- Holds one end of a lift's driving shaft on a steel wall; two a truck, 400 a year.
- Datum: shaft axis and truck centreline. The wall's face is 45 behind the axis.
- Sealed self-aligning bearing, 62 outside, 25 wide, at 246 to 271 from the centreline; it goes in from the outboard side.
- M8 threads in the wall, 43 above and below the axis, 260.5 from the centreline.
- A steel ledge on the wall, 14 deep, has its underside 50 above the axis.
- Inboard, at one end of the shaft, a gear's face ends at 240; its 46 mm hub runs on to the bearing. Outboard, a chain starts at 282.8.
- Upward force up to 10 kN, from a 5.5 kN chain pull 38 outboard of the bearing and a third bearing further in; gear force up to 3.3 kN toward the wall.

The upward pull should not hang on two screws in shear. The block's foot therefore ends 50 mm above the axis, against the ledge. There, 10 kN on 14 x 35 mm is 20 MPa, which suits aluminium.

It is milled from 6061-T6 flat bar, which at 400 a year avoids a casting pattern. The width of 35 leaves 3 mm to the gear and 4.8 to the chain.

The seat is bored from the outboard side and is 0.02 mm under the bearing's size, for a light press. A 3 mm lip stops the ring. The lip's 56 mm eye lets the gear's 46 mm hub through to the inner ring.

The body is 72 high and leaves at least 5 mm of wall round the ring. The 14 mm foot is 100 long, with 9 mm holes where the body has ended, so a straight key reaches the screws.

CAD program (OpenSCAD, mm):

```openscad
// Bearing block. z = 0 is its inboard face, 243 from the truck's centreline; x points away from the wall.

$fn = 192;

MAST_W = 90;
SHAFT_BEARING = [30, 62, 25];
BLOCK_W = 35;
BLOCK_BOLT = 43;
BLOCK_FOOT = 14;
BLOCK_HALF = 36;
BLOCK_LIP = 3;
BLOCK_LENGTH = 100;
CLEAR_8 = 9;
EDGE = 0.5;
RING_TIGHT = 0.02;
eps = 0.01;

BLOCK_BASE = -MAST_W / 2;
BLOCK_SEAT = SHAFT_BEARING[1] - RING_TIGHT;
BLOCK_EYE = SHAFT_BEARING[1] - 6;

// A chamfer at the mouth of a bore.
module lead_in(d, size = EDGE) {
    translate([0, 0, -size - eps])
        cylinder(h = size + 2 * eps, r1 = d / 2 - eps, r2 = d / 2 + size + eps);
}

// The outside of a block; the shaft runs along z, and the sprocket is on its +z side.
module pedestal() {
    difference() {
        linear_extrude(BLOCK_W) {
            translate([BLOCK_BASE, -BLOCK_LENGTH / 2])
                square([BLOCK_FOOT, BLOCK_LENGTH]);
            translate([BLOCK_BASE, -BLOCK_HALF])
                square([BLOCK_HALF - BLOCK_BASE, 2 * BLOCK_HALF]);
        }
        for (s = [1, -1])
            translate([BLOCK_BASE - eps, s * BLOCK_BOLT, BLOCK_W / 2])
                rotate([0, 90, 0])
                    cylinder(h = BLOCK_FOOT + 2 * eps, d = CLEAR_8);
    }
}

module housing() {
    difference() {
        pedestal();
        translate([0, 0, BLOCK_LIP])
            cylinder(h = BLOCK_W - BLOCK_LIP + eps, d = BLOCK_SEAT);
        translate([0, 0, -eps])
            cylinder(h = BLOCK_W + 2 * eps, d = BLOCK_EYE);
        translate([0, 0, BLOCK_W])
            lead_in(BLOCK_SEAT);
    }
}

housing();
```
